Chassis and cooler of a cabinet-mounted servo drive. Positions are (height, depth) from the bottom front edge of its plastic case; x runs right from the case's left side.

- Power devices, one of them on a thermal pad, lie on a flat plane at x = 44.5, from depth 31 to 75.5, with M3 screws at (80.5, 65.35), (119.5, 65.35), (24.5, 56.5) and (58, 48.5). They give off 18 W into still air at 40 °C.
- Board posts, M3, stand on x = 45 at (9.5, 24.5), (72, 24.5), (120, 24.5), (9.5, 88.5), (154, 88.5), (43, 144.5) and (122, 144.5).
- Earth screw, M4: (141, 24.5).
- Case: 164 mm high, 161 inside at the rear, 158 deep. A tongue at x = 47 to 48.5 ends at depth 13.5. M3 screws pass its left wall, inner face x = 1.5, at (22, 153.5) and (142, 153.5).
- Cabinet plate at depth 161: two M5 screws, 140 mm apart vertically, driven from the front.
- Limit: x = 80.
- 20,000 a year.

Every long feature can run vertically, so one 6063 extrusion, sawn to 160.4 mm, gives base, fins, back plate and case lip together. Upright fins also suit still air.

The base is 5.5 mm thick, enough thread for M3. Eighteen fins, 2 mm thick and 9 mm high, stand at 8 mm pitch. Their flanks and the gaps between them give about 0.068 m². At 6 W/m²K, 18 W raises them some 44 K, which a test must confirm. The fins are placed so that the M3 holes in the base come out between them.

Only the device seat is milled flat. It stands 0.5 mm proud, so the cutter leaves the rest alone.

A groove 1.9 mm wide takes the case's tongue, and a 4.8 mm lip at the left rear takes its screws. The 3 mm back plate reaches x = 70.5. Its two 5.5 mm holes lie at x = 65, 5.5 mm beyond the fin tips, so a driver passes straight in.

CAD program (FreeCAD, mm):

```python
"""Heat sink."""

from math import radians, sin, tan
import FreeCAD as App
import Part
from FreeCAD import Vector

STOCK = 0.5  # left on the extruded seat for milling
CASE_W = 48.5
CASE_L = 158
SINK_X, SINK_T, SINK_W, SINK_Y, SINK_Z = 45, 5.5, 59.5, 11.5, (1.8, 162.2)
FINS, FIN_PITCH, FIN_T, BACK_T = 18, 8, 2, 3
SEAT_X, SEAT_Y = 44.5, (31, 78)  # milled seat of the power devices
LIP_X, LIP_L = (1.6, 6.4), 8
CASE_SCREWS = [(CASE_L - 4.5, z) for z in (22, 142)]
BACK_W, FIXING_D, FIXINGS = 70.5, 5.5, [(65, z) for z in (12, 152)]  # two M5, which a driver reaches past the fins
STACK_HOLES = [(9.5, 24.5), (72, 24.5), (120, 24.5), (9.5, 88.5), (154, 88.5)]
REAR_HOLES = [(43, 144.5), (122, 144.5)]
INVERTER_AT, INVERTER_SCREWS, BRIDGE_AT, CHOPPER_AT = (100, 64.5), 39, (24.5, 56.5), (58, 48.5)
INVERTER_OFFSET = 0.85  # SDIP-25L: its fixing holes lie off the middle, toward the signal legs
DEVICE_HOLES = [*[(INVERTER_AT[0] + s * INVERTER_SCREWS / 2, INVERTER_AT[1] + INVERTER_OFFSET) for s in (-1, 1)], BRIDGE_AT, CHOPPER_AT]
SINK_EARTH_AT = (141, 24.5)


def corner(before, at, after):
    """The corner's point, or start, middle and end of the arc that rounds it."""
    p = Vector(at[0], at[1], 0)
    if len(at) == 2:
        return [p]
    a, b = ((Vector(q[0], q[1], 0) - p).normalize() for q in (before, after))
    half = a.getAngle(b) / 2
    middle = (a + b).normalize()
    return [p + a * (at[2] / tan(half)), p + middle * (at[2] / sin(half) - at[2]), p + b * (at[2] / tan(half))]


def outline(points):
    """A polygon; a third number rounds that corner."""
    corners = [corner(points[k - 1], p, points[(k + 1) % len(points)]) for k, p in enumerate(points)]
    edges = []
    for here, ahead in zip(corners, corners[1:] + corners[:1]):
        if len(here) == 3:
            edges.append(Part.Arc(*here).toShape())
        if (ahead[0] - here[-1]).Length > 1e-6:
            edges.append(Part.LineSegment(here[-1], ahead[0]).toShape())
    return Part.Face(Part.Wire(edges))


def sink_section(seat_x=SEAT_X):
    """The extrusion: a finned base, a back plate, and a lip for the case's screws."""
    root, back = SINK_X + SINK_T, CASE_L + BACK_T
    line = [(SINK_X, SINK_Y, 0.4), (CASE_W - 1.7, SINK_Y, 0.4), (CASE_W - 1.7, SINK_Y + 2.5, 0.4), (CASE_W + 0.2, SINK_Y + 2.5, 0.4), (CASE_W + 0.2, SINK_Y, 0.4)]
    for k in range(FINS):
        y = SINK_Y + k * FIN_PITCH
        line += [(SINK_W, y, 0.8), (SINK_W, y + FIN_T, 0.8), (root, y + FIN_T, 1), (root, y + FIN_PITCH if k < FINS - 1 else CASE_L, 1)]
    line += [(BACK_W, CASE_L, 0.8), (BACK_W, back, 0.8), (0, back, 0.8), (0, CASE_L, 0.4), (LIP_X[0], CASE_L), (LIP_X[0], CASE_L - LIP_L, 1),
             (LIP_X[1], CASE_L - LIP_L, 1), (LIP_X[1], CASE_L, 1), (SINK_X, CASE_L), (SINK_X, SEAT_Y[1] + 1), (seat_x, SEAT_Y[1]), (seat_x, SEAT_Y[0]), (SINK_X, SEAT_Y[0] - 1)]
    return outline(line)


def holes_x(x, places, d, depth):
    """Cylinders along +x at places in y and z."""
    return [Part.makeCylinder(d / 2, depth, Vector(x, y, z), Vector(1, 0, 0)) for y, z in places]


length = SINK_Z[1] - SINK_Z[0]
section = sink_section(SEAT_X - STOCK)
section.translate(Vector(0, 0, SINK_Z[0]))
sink = section.extrude(Vector(0, 0, length))
sink = sink.cut(Part.makeBox(1, CASE_L - 20 - SINK_Y, length, Vector(SEAT_X - 1, SINK_Y, SINK_Z[0])))

holes = holes_x(SEAT_X, [(y, z) for z, y in STACK_HOLES + REAR_HOLES + DEVICE_HOLES], 3, SINK_T + 1)
holes += holes_x(SINK_X, [SINK_EARTH_AT[::-1]], 4, SINK_T)
holes += holes_x(0, CASE_SCREWS, 3, LIP_X[1])
holes += [Part.makeCylinder(FIXING_D / 2, BACK_T, Vector(x, CASE_L, z), Vector(0, 1, 0)) for x, z in FIXINGS]

result = sink.cut(holes)
Part.show(result)
```
